- Holds three plastic building beams side by side. Pupils push it in and pull it out by hand, many times.
- Datum: the joint between the first and second beam, z along the holes. The beams stand at 8 mm pitch and are 7.8 mm thick, so they fill z = -7.9 to 15.9.
- Their holes are 4.8 mm, widened at each face to 5.7 mm for a depth of 0.9 mm.
- It must not stand out at either end, nor slide through.
- It also passes loosely through 5 mm holes in a sleeve and then has to grip the one beam in the middle.
- The beams carry small sensors of about 30 g. Others form a stand for a control box of about 0.3 kg with its cells, which six of these pegs help to hold.
- 100,000 a year, indoors.

Repeated springing decides the material: moulded acetal, which recovers well and slides easily on the beams.

The peg runs from z = -7.8 to 15.8, inside the outer faces. A 5.6 mm collar, 1.4 mm thick, lies in the widened mouths at the first joint and stops it from sliding through.

The body is 4.76 mm, just free in the holes. Grip comes from ribs that stand 0.05 mm proud, placed only where the wall can spring. For this the peg is hollow, with a 3 mm bore, and has a 1 mm slit 6.6 mm long at each end. A 2.2 mm wide window frees the wall in the middle beam, so the peg also grips there.

Lips 0.2 mm high at the ends click into the outer mouths. Their back slopes at 25°, so a pull brings them out again; I estimate 10 to 15 N, to be tested. A flat on the collar keeps the gate's mark clear of the beams.

The model, in build123d:

```python
"""Long peg."""

import math
from build123d import *

STUD = 8
PEG_D, PEG_BORE, PEG_COLLAR_D, PEG_COLLAR, PEG_SLIT, PEG_SLIT_L = 4.76, 3, 5.6, 1.4, 1, 6.6  # the body clears the holes
PEG_BARB, PEG_LIP_W, PEG_NOSE, PEG_LEAD, PEG_RAMP = 0.2, 2.8, 0.4, 30, 25  # the lips click into the sinks, and ramp out again
PEG_RIB, PEG_RIB_W, PEG_RIB_L, PEG_RIB_AT, PEG_RIB_RAMP = 0.05, 1, 1.2, 2, 10  # friction ribs, only where the wall springs
PEG_GATE_FLAT = 2.25  # from the axis: a flat on the collar keeps the gate's vestige clear of the sinks
PEG_WINDOW, PEG_WINDOW_L, PEG_WINDOW_Z = 2.2, 7, 4.4  # through a long peg's middle
DRAFT = 0.6
X = Vector(1, 0, 0)
Z = Vector(0, 0, 1)
UP = (Align.CENTER, Align.CENTER, Align.MIN)
SLOPE = math.tan(math.radians(DRAFT))


def peg_ends(studs):
    return -STUD + 0.2, STUD * (studs - 1) - 0.2


def peg_swell(start, end, rise, slopes, width):
    """A lip or rib on both halves of a peg, at its full rise from start to end, with a ramp at each of them."""
    root, crest = PEG_D / 2 - PEG_BARB, PEG_D / 2 + rise
    runs = [(crest - root) / math.tan(math.radians(slope)) for slope in slopes]
    with BuildPart() as swell:
        with BuildSketch(Plane.XZ):
            Polygon((root, start - runs[0]), *[(crest, z) for z in sorted({start, end})], (root, end + runs[1]), align=None)
        revolve(axis=Axis.Z)
        with Locations((0, 0, start)):
            Box(width, 2 * STUD, 2 * STUD, mode=Mode.INTERSECT)
    return swell.part


studs = 3

low, high = peg_ends(studs)
middles = [PEG_WINDOW_Z] * (studs - 2)
with BuildPart() as part:
    with Locations((0, 0, low)):
        Cylinder(PEG_D / 2, high - low, align=UP)
    chamfer(part.edges().filter_by(GeomType.CIRCLE), PEG_NOSE / 2)
    Cylinder(PEG_COLLAR_D / 2, PEG_COLLAR)
    with Locations((0, PEG_GATE_FLAT, 0)):
        Box(STUD, STUD, PEG_COLLAR, align=(Align.CENTER, Align.MIN, Align.CENTER), mode=Mode.SUBTRACT)
    for crest, slopes in ((low + PEG_NOSE, (PEG_LEAD, PEG_RAMP)), (high - PEG_NOSE, (PEG_RAMP, PEG_LEAD))):
        add(peg_swell(crest, crest, PEG_BARB, slopes, PEG_LIP_W))
    for z in (low + PEG_RIB_AT, high - PEG_RIB_AT, *middles):
        add(peg_swell(z - PEG_RIB_L / 2, z + PEG_RIB_L / 2, PEG_RIB, (PEG_RIB_RAMP, PEG_RIB_RAMP), PEG_RIB_W))
    with Locations((0, 0, low)):
        Box(STUD, STUD, high - low, align=UP, mode=Mode.INTERSECT)
    for end, way in ((low, Z), (high, -Z)):
        with Locations(Plane((0, 0, end), x_dir=X, z_dir=way)):
            Cone(PEG_BORE / 2, PEG_BORE / 2 - (high - low) / 2 * SLOPE, (high - low) / 2, align=UP, mode=Mode.SUBTRACT)
            Box(PEG_COLLAR_D, PEG_SLIT, PEG_SLIT_L, align=UP, mode=Mode.SUBTRACT)
    for z in middles:
        with Locations((0, 0, z)):
            Box(PEG_COLLAR_D, PEG_WINDOW, PEG_WINDOW_L, mode=Mode.SUBTRACT)

result = part.part
```
